A small retaining arm sits on the 6 mm shaft of a gear motor, and a carrier leaning on it would bend that shaft; a sleeve is to take the bending instead. It is fixed in the arm's 10 mm bore, 8 mm long, and turns in a reamed 10 mm bore in an aluminium post that begins 2 mm behind the arm and is 13.5 mm deep, with the shaft running through both and an M4 set screw reaching the shaft's flat from the arm's edge at half its thickness. The push is 75 N at 130 mm from the axis, the motion is a slow swing of 130°, dry, in a cleanroom, and 200 are needed a year.

The push bends the sleeve with 75 N × 130 mm = 9.8 N m. A tube of 9.98 mm outside and 6.5 mm inside has a section modulus of 80 mm³, so it sees 122 MPa. Stainless 420 bears that, resists rust without plating and runs on aluminium without being the same metal.

It is turned from bar, and its bore is reamed to 6 mm after pressing, not before, as the press closes it by about 0.01 mm, half of the shaft's play. The first 8 mm are 10.04 mm across and press into the arm. A collar 13 mm across and 1.5 mm thick stops it at the right depth. The rest is 9.98 mm, 0.02 mm loose in the post, and reaches 13 mm into it; the whole sleeve is 23 mm long and ends short of the motor.

The bore is opened to 6.5 mm for 15 mm from the motor's end, so that it holds the shaft only within the arm. With 0.06 mm of play in the post and a 6 mm bore right through, the sleeve would tip 0.06 / 13 = 0.0046 rad before it bears in the post, while the shaft, 5.98 mm across, is free for only 0.02 / 23 = 0.0009 rad in the bore and so would take the bending first.

The shaft is not wholly spared. The sleeve tips 0.02 / 13 = 0.0015 rad, which moves the arm's middle, 12.5 mm from the middle of the length in the post, 0.019 mm aside. The set screw clamps the shaft there, 20 mm from the motor, so the shaft follows, with at most 3 × 200 000 × 63 × 0.019 / 20³ = 90 N. That bends it with 1.8 N m, under a fifth of the push's 9.8 N m, and 86 MPa, which a steel shaft bears. Whoever chooses the motor is asked for output bearings that bear 90 N at 20 mm from its face.

The motor has 0.1 mm of play in its seat in the post, more than this fit forgives, so it is screwed on with a spare sleeve, reamed to 6 mm, on its shaft to centre it.

A 4.5 mm cross hole, 4 mm from the end, lets the set screw pass to the shaft. Both ends are chamfered 0.5 mm to start in their bores.

The part in build123d (millimetres):

```python
"""Arm sleeve. Pressed into the arm from z = 0 up to its collar; it leads a push on the arm into the post, past the motor's shaft."""

from build123d import *

ARM_T = 8
SLEEVE_D, SLEEVE_L, SLEEVE_BORE, SLEEVE_COLLAR, SLEEVE_PRESS, SLEEVE_PLAY = 10, 23, 6, (13, 1.5), 0.04, 0.02
SLEEVE_RELIEF = 6.5  # behind the arm, the bore clears the shaft
CLEAR = {2.5: 2.9, 3: 3.4, 4: 4.5, 5: 5.5, 6: 6.6, 8: 9, 10: 11}  # ISO 273, medium
UP = (0, 0, 1)
RIGHT = (1, 0, 0)
BACK = (0, 1, 0)
CUT = Mode.SUBTRACT
STANDING = (Align.CENTER, Align.CENTER, Align.MIN)


def seat(point, way=UP, across=None):
    """A place whose z points along way."""
    across = across or next(axis for axis, part in zip((RIGHT, BACK, UP), way) if abs(part) < 1e-6)
    return Plane(origin=point, x_dir=across, z_dir=way).location


def bosses(d, length, points, way=UP, mode=Mode.ADD):
    with Locations(*[seat(p, way) for p in points]):
        Cylinder(d / 2, length, align=STANDING, mode=mode)


def disc(d, z0, z1, mode=Mode.ADD):
    bosses(d, z1 - z0, [(0, 0, z0)], mode=mode)


def holes(d, depth, points, way=UP):
    bosses(d, depth, points, way, CUT)


with BuildPart() as sleeve:
    disc(SLEEVE_D + SLEEVE_PRESS, 0, ARM_T)
    disc(SLEEVE_COLLAR[0], ARM_T, ARM_T + SLEEVE_COLLAR[1])
    disc(SLEEVE_D - SLEEVE_PLAY, ARM_T, SLEEVE_L)
    ends = sleeve.edges().filter_by(GeomType.CIRCLE).sort_by(Axis.Z)
    chamfer([ends[0], ends[-1]], 0.5)
    disc(SLEEVE_BORE, 0, SLEEVE_L, CUT)  # reamed after pressing
    disc(SLEEVE_RELIEF, ARM_T, SLEEVE_L, CUT)
    holes(CLEAR[4], SLEEVE_D, [(0, 0, ARM_T / 2)], BACK)  # the set screw passes here

result = sleeve.part
```
